The tops of two fixed gear pins, each 1.97 mm across, need support in the ABS cover of a servo, and the worse one pushes sideways with 180 N at stall. Each seat is a blind hole 5.95 mm across in a boss 8.8 mm across; measured down from the hole's end, the boss stops at 2.3 mm, a thrust washer 3 mm across turns against the part at 2.4 mm, and the pin, with a 0.25 mm chamfer at its tip, reaches to within 0.25 mm of the end. The cover is lowered over both pins at once, out of sight, on 50,000 servos a year with two seats each.

A bare pin in the boss would bear on 1.8 mm below its chamfer and press the ABS with 180 / (1.97 x 1.8) = 51 MPa, more than it can bear. A brass bush 6 mm across has 1.9 mm of full contact, of which the grooves of its knurl take a quarter. It lowers the pressure to 180 / (6 x 1.9 x 0.75) = 21 MPa, about half of ABS's yield stress, and still leaves 1.4 mm of plastic round it.

The bush is 2.4 mm long, so it bottoms in the hole and stands 0.1 mm proud of the boss. The washer then runs on brass and never on the plastic. A 0.3 mm taper on the blind end starts the press. The bush is only 0.05 mm larger than its hole, and ABS relaxes in time, so a smooth body could work loose and turn. The body therefore has a shallow straight knurl, 6 mm over the crests, with 24 grooves 0.2 mm wide and 0.1 mm deep. The plastic creeps into them and keeps the bush from turning, and the washer keeps it from backing out.

The bore is 2 mm, which gives the pin 0.03 mm of play. A 0.3 mm lead-in at the open end catches both pins as the cover comes down. Brass bar turns, knurls and reams quickly, which counts at 100,000 a year.

The model, in FreeCAD:

```python
"""Cover bush."""

from math import radians, tan

import FreeCAD as App
import Part
from FreeCAD import Vector

LEAD_IN = 0.3
SOCKET_Z1 = 27.25
MOUTH_ANGLE = 30  # of the lead-ins to machined bores and recesses
BORE = 2
GEARS_TOP = 24.65
SHIM_T = 0.15
FLOAT = 0.025
BUSH_D = 6  # over the crests of the knurl
KNURL_GROOVES = 24
KNURL_DEPTH = 0.1
COVER_BUSH_H = SOCKET_Z1 - GEARS_TOP - SHIM_T - 2 * FLOAT

ORIGIN = Vector(0, 0, 0)
Z_AXIS = Vector(0, 0, 1)


def slope(angle):
    return tan(radians(angle))


def mouth(d, depth=LEAD_IN):
    """The diameter at which the lead-in to a machined bore begins."""
    return d + 2 * depth * slope(MOUTH_ANGLE)


def polygon_face(points):
    return Part.Face(Part.makePolygon(points + points[:1]))


def turned(profile):
    """The solid that an outline of (diameter, z) points sweeps about the z axis."""
    face = polygon_face([Vector(d / 2, 0, z) for d, z in profile])
    return face.revolve(ORIGIN, Z_AXIS, 360)


def bore_profile(d, length, lead=LEAD_IN):
    """A bore with a lead-in at each end, from its top down to z = 0."""
    return [(mouth(d, lead), length), (d, length - lead), (d, lead), (mouth(d, lead), 0)]


def cover_bush_profile():
    """From the end that bottoms in the cover, at z = 0, to the thrust face."""
    return [(mouth(BUSH_D, -LEAD_IN), 0), (BUSH_D, LEAD_IN), (BUSH_D, COVER_BUSH_H)]


bush = turned([(BORE, 0), *cover_bush_profile(), *bore_profile(BORE, COVER_BUSH_H)[:2]])
# Turn the seam into a groove, just off its root, so that it splits no crest
bush = bush.rotated(ORIGIN, Z_AXIS, 180 / KNURL_GROOVES + 1)

# Straight knurl, to hold in the plastic: 90 degree grooves, which run out on the taper
groove = polygon_face([
    Vector(BUSH_D / 2 - KNURL_DEPTH, 0, 0),
    Vector(BUSH_D / 2 + KNURL_DEPTH, -2 * KNURL_DEPTH, 0),
    Vector(BUSH_D / 2 + KNURL_DEPTH, 2 * KNURL_DEPTH, 0),
]).extrude(Vector(0, 0, COVER_BUSH_H))
grooves = [groove.rotated(ORIGIN, Z_AXIS, (i + 0.5) * 360 / KNURL_GROOVES) for i in range(KNURL_GROOVES)]

result = bush.cut(Part.makeCompound(grooves))
Part.show(result)
```
